- This housing covers the cable entry at a robot's foot and carries two heavy connectors.
- Datum: on the robot's vertical rear face, at the centre of the plate below; x right and y up as seen from behind, z outward.
- A plate 285 × 145, 8 thick, lies on that face and fits inside the open front. Four M5 posts on it, at (±127, ±57), end at z 83 and hold the rear wall.
- Connectors at (±62, 29): openings 82 × 35, M4 screws at ±51.5 and ±16 from each centre.
- Battery opening 128 × 52 at (0, −34), with press-in M4 nuts, 5.4 mm shank, at ±72 and ±22 from its centre.
- M6 earth screw at (112, −20).
- Rating plate on top: press-in M3 nuts, 4.2 mm shank, at x −27 and 113, 13 and 43 mm from the back.
- Separate end plates and an inner sealing frame, 286 × 146, are joined to it for good.
- Dust and splashes; 300 a year.

Top, back and bottom are one strip of 2 mm DC01, 290 mm wide, laser-cut flat and folded twice on the brake. Every opening in the back is cut in that one flat blank, so connectors, hatch and posts keep their positions to each other. Both ends stay open for the end plates, which avoids folded corners that would need sealing.

The inside measures 146 mm between top and bottom, which clears the 145 mm plate by 0.5 mm on each side. The back's inner face lies at z 83, on the ends of the posts, so the box is 85 mm deep overall. The posts take the push of the plugs. The inner bend radius is 2 mm, equal to the sheet. Low-carbon sheet folds and welds well, and a coat after welding protects it. Round the earth screw's hole, a spot 14 mm across on the inner face is masked and stays bare, because paint under the earth wire's terminal could leave the box without an earth. The nut holes are cut to their shanks.

CAD program (CadQuery, mm):

```python
"""Connector box. Top, back and bottom; the sides and the frame are welded in all round, and the outer seams ground flush."""

import cadquery as cq

CLEAR = {3: 3.4, 4: 4.5, 5: 5.5, 6: 6.6, 8: 9, 10: 11, 14: 15.5, 16: 18}
SHEET, BEND_RADIUS = 2, 2  # steel covers


def corners(x, y):
    return (x, y), (-x, y), (-x, -y), (x, -y)


DUCT_END = -203
BOX_WIDTH = 290
BOX_HEIGHT = 150
BOX_PLATE = 8
BOX_STANDOFF = 75
BOX_BACK = DUCT_END - BOX_PLATE - BOX_STANDOFF - SHEET
BOX_SCREWS = corners(127, 57)
BOX_TOP_HOLES = tuple((y, back) for y in (-113, 27) for back in (13, 43))  # for a rating plate; a blind nut shuts each from inside
SOCKETS, SOCKET_CUTOUT, SOCKET_SCREWS = ((62, 29), (-62, 29)), (82, 35), corners(51.5, 16)  # size 16B bulkhead housings
EARTH_AT = (112, -20)
BOARD_AT = (0, -34)
HATCH_WINDOW = (128, 52)
HATCH_SCREWS = corners(72, 22)
CLINCH_NUT = (5.4, 0.9, 7.9, 2)
BLIND_NUT = (4.2, 1.4, 6.4, 1.5, 8.5)
BOX_DEPTH = DUCT_END - BOX_BACK
SOCKET_HOLES = tuple((x + u, y + v) for x, y in SOCKETS for u, v in SOCKET_SCREWS)
HATCH_HOLES = tuple((BOARD_AT[0] + u, BOARD_AT[1] + v) for u, v in HATCH_SCREWS)


def bent(height, depth, radius):
    """A block as wide as the box, with its two long back edges rounded."""
    return (
        cq.Workplane("XY")
        .box(BOX_WIDTH, height, depth, centered=(True, True, False))
        .edges("|X and >Z")
        .fillet(radius)
    )


back_face = cq.Workplane("XY", origin=(0, 0, BOX_DEPTH))
top_face = cq.Workplane("ZX", origin=(0, BOX_HEIGHT / 2, 0))

box = bent(BOX_HEIGHT, BOX_DEPTH, BEND_RADIUS + SHEET).cut(
    bent(BOX_HEIGHT - 2 * SHEET, BOX_DEPTH - SHEET, BEND_RADIUS)
)

# What is cut from the back of the connector box.
for points, size in ((SOCKETS, SOCKET_CUTOUT), ((BOARD_AT,), HATCH_WINDOW)):
    for x, y in points:
        box = box.cut(back_face.center(x, y).rect(*size).extrude(-SHEET).edges("|Z").fillet(2))

holes = ((BOX_SCREWS, CLEAR[5]), (SOCKET_HOLES, CLEAR[4]), (HATCH_HOLES, CLINCH_NUT[0]), ((EARTH_AT,), CLEAR[6]))
for points, d in holes:
    box = box.copyWorkplane(back_face).pushPoints(points).hole(d, SHEET)

box = (
    box.copyWorkplane(top_face)
    .pushPoints([(BOX_DEPTH - back, -y) for y, back in BOX_TOP_HOLES])
    .hole(BLIND_NUT[0], SHEET)
)

result = box
```
